This flat floor ties a quadcopter's four arms together and carries its electronics. Positions are from the centre of the main board stack, x towards the tail. The arms, 23 mm wide and 7 mm thick, lie underneath at 45°, their centrelines starting at (±5, 0), with a second plate below them. Over their first 50 mm they flare, so that front and rear arms meet at (0, ±30). M5 bolts pass at (±42.8, ±37.8); M3 screws need threads at (±9, ±24). Roof pillars take M3 screws at (-100.5, ±18.5), (±34, ±20.3) and (131.5, ±17). Boards need M3 holes on 30.5 mm squares at x = 0 and 84, and M2 holes on a 20 mm square at 84 and a 25.5 mm square at -66. Camera holders plug in at (-103, ±12.75) with tabs 8.5 x 2.5 mm. A strap needs two slots at y = ±3.7, from x = -78 to -44. Each arm lifts 50 N, 291.5 mm from its start. The speed controller above sheds up to 33 W. We build 500 a year.

Two arms lifting together bend the frame with 2 x 50 N x 211 mm = 21 N m. With a like plate below, mid-planes 9.5 mm apart, that is a pull or push of 2.2 kN in each. At the waist this plate is 60 mm wide less a 12 mm window. At 2.5 mm thick it sees about 19 MPa, which 6061-T6 carries easily. Aluminium also spreads the controller's heat, and lets knurled steel press nuts bite into reamed 4.2 mm holes for the M3 threads.

The outline is a 250 mm long floor, about 34 to 48 mm wide, with four lobes that follow the arms past their bolts. It is drilled and routed from sheet, so it needs no press tool. A round cutter cannot leave square corners, so the 8.6 x 2.6 mm tab slots have their corners drilled out at 1.6 mm.

CAD program (FreeCAD, mm):

```python
"""Main plate. The floor of the body, with the four lobes that clamp the arms."""

import math
import FreeCAD as App
import Part
from FreeCAD import Vector

PLATE_T = 2.5
M2_HOLE = 2.2
M3_HOLE = 3.2
M5_HOLE = 5.2
PRESS_NUT_HOLE = 4.2
CORNER_R, WINDOW_R = 1.6, 1.1  # a little over the 3 mm and 2 mm cutters
ARM_ANGLE, ARM_ROOT_X, ARM_W = 45, 5, 23
BOLT_U = 53.5
LOBE_U = 66
FLARE_U = 50
WAIST_Y = 30  # where the flares of a front and a rear arm meet
NOSE_POST, MID_POST, TAIL_POST = (-100.5, 18.5), (34, 20.3), (131.5, 17)
ROOT_SCREW = (9, 24)
STACK_PITCH, MINI_PITCH, NOSE_PITCH = 30.5, 20, 25.5  # the standard FPV board patterns
VTX_X, NOSE_BAY_X = 84, -66
MAIN_NOSE = [(-109, 5), (-113, 8), (-113, 16), (-108, 21), (-99, 24), (-92, 18), (-88, 18), (-82, 19.5), (-77, 18),
             (-56, 18), (-53, 19.5)]
MAIN_TAIL = [(69.5, 19.5), (74, 17), (92, 17.5), (96, 21), (133, 21), (137, 17.5)]
MAIN_SIDE_Y = 19.5
MAIN_WINDOW = [(70, 1.7), (90, 1.7), (93, 4.2), (90, 6.7), (70, 6.7)]
CENTRE_WINDOW = 12
STRAP_SLOT_Y, STRAP_SLOT_W, STRAP_KINK = 3.7, 3, 2
MAIN_STRAP_X = (-78, -44)
CHEEK_Y, TAB_L, TAB_PLAY, RELIEF_D = 12.75, 8.5, 0.1, 1.6
FOOT_TAB_X = -103
ROTORS = {"front left": (-1, -1, -1, 82), "front right": (-1, 1, 1, 73), "rear right": (1, 1, -1, 82), "rear left": (1, -1, 1, 65)}
COS_ARM, SIN_ARM = math.cos(math.radians(ARM_ANGLE)), math.sin(math.radians(ARM_ANGLE))


def on_arm(u, w=0):
    """The place that lies u along and w across the rear right arm."""
    return ARM_ROOT_X + u * COS_ARM - w * SIN_ARM, u * SIN_ARM + w * COS_ARM


def both(x, y):
    return [(x, -y), (x, y)]


def four(x, y):
    return [(sx * x, sy * y) for sx, sy, _, _ in ROTORS.values()]


def pattern(pitch, x=0):
    return [(x + a, b) for a, b in four(pitch / 2, pitch / 2)]


def mirrored(half):
    """A whole outline from its right half, given from nose to tail."""
    return [(x, -y) for x, y in half] + [(x, y) for x, y in reversed(half) if y]


def rounded(corners, radius):
    """A face through these corners, all of them rounded."""
    points = [Vector(x, y, 0) for x, y in corners]
    arcs = []
    for i, corner in enumerate(points):
        back = (points[i - 1] - corner).normalize()
        ahead = (points[(i + 1) % len(points)] - corner).normalize()
        half_angle = back.getAngle(ahead) / 2
        inward = (back + ahead).normalize()
        reach = radius / math.tan(half_angle)
        arcs.append((corner + back * reach,
                     corner + inward * (radius / math.sin(half_angle) - radius),
                     corner + ahead * reach))
    edges = []
    for i, (start, middle, end) in enumerate(arcs):
        edges.append(Part.Arc(start, middle, end).toShape())
        edges.append(Part.LineSegment(end, arcs[(i + 1) % len(arcs)][0]).toShape())
    return Part.Face(Part.Wire(edges))


def lobe(side_y):
    """The edge of the rear right lobe, from the waist to where it meets the plate's side."""
    half = ARM_W / 2
    return [(0, WAIST_Y), on_arm(FLARE_U, half), on_arm(LOBE_U + 0.5, half), on_arm(LOBE_U - 3, 6), on_arm(LOBE_U - 3, -6),
            on_arm(LOBE_U + 0.5, -half), on_arm((side_y + half * COS_ARM) / SIN_ARM, -half)]


def lobes(side_y):
    rear = lobe(side_y)
    return [(-x, y) for x, y in reversed(rear[1:])] + rear


def strap_slots(x0, x1):
    """Two slots for a strap, their front ends turned outward."""
    half = STRAP_SLOT_W / 2
    edge = [(x1 + half, -half), (x1 + half, half), (x0 + 0.5, half), (x0 - STRAP_KINK - 0.3, half + STRAP_KINK),
            (x0 - STRAP_KINK - 2, STRAP_KINK - 1), (x0 - 0.5, -half)]
    return [rounded([(x, side * (STRAP_SLOT_Y + y)) for x, y in edge], WINDOW_R) for side in (-1, 1)]


def tab_reliefs(x):
    """Drilled corners that let a cheek's square tab into its slot."""
    reach, half = (TAB_L + TAB_PLAY) / 2 - 0.4, (PLATE_T + TAB_PLAY) / 2 - 0.3
    return [(x + a, y + b) for _, y in both(x, CHEEK_Y) for a, b in four(reach, half)]


POSTS = both(*NOSE_POST) + four(*MID_POST) + both(*TAIL_POST)
ARM_BOLTS = four(*on_arm(BOLT_U))

up = Vector(0, 0, PLATE_T)
plate = rounded(mirrored(MAIN_NOSE + lobes(MAIN_SIDE_Y) + MAIN_TAIL), CORNER_R).extrude(up)

windows = strap_slots(*MAIN_STRAP_X)
windows += [rounded([(x, side * y) for x, y in MAIN_WINDOW], WINDOW_R) for side in (-1, 1)]
c = CENTRE_WINDOW / 2
windows.append(rounded([(-c, -c), (c, -c), (c, c), (-c, c)], CORNER_R))
cuts = [window.extrude(up) for window in windows]

tab_l, tab_w = TAB_L + TAB_PLAY, PLATE_T + TAB_PLAY
for x, y in both(FOOT_TAB_X, CHEEK_Y):
    cuts.append(Part.makeBox(tab_l, tab_w, PLATE_T, Vector(x - tab_l / 2, y - tab_w / 2, 0)))

for places, d in ((ARM_BOLTS, M5_HOLE), (four(*ROOT_SCREW), PRESS_NUT_HOLE),
                  (POSTS + pattern(STACK_PITCH) + pattern(STACK_PITCH, VTX_X), M3_HOLE),
                  (pattern(MINI_PITCH, VTX_X) + pattern(NOSE_PITCH, NOSE_BAY_X), M2_HOLE),
                  (tab_reliefs(FOOT_TAB_X), RELIEF_D)):
    for x, y in places:
        cuts.append(Part.makeCylinder(d / 2, PLATE_T, Vector(x, y, 0)))

result = plate.cut(cuts).removeSplitter()
Part.show(result)
```
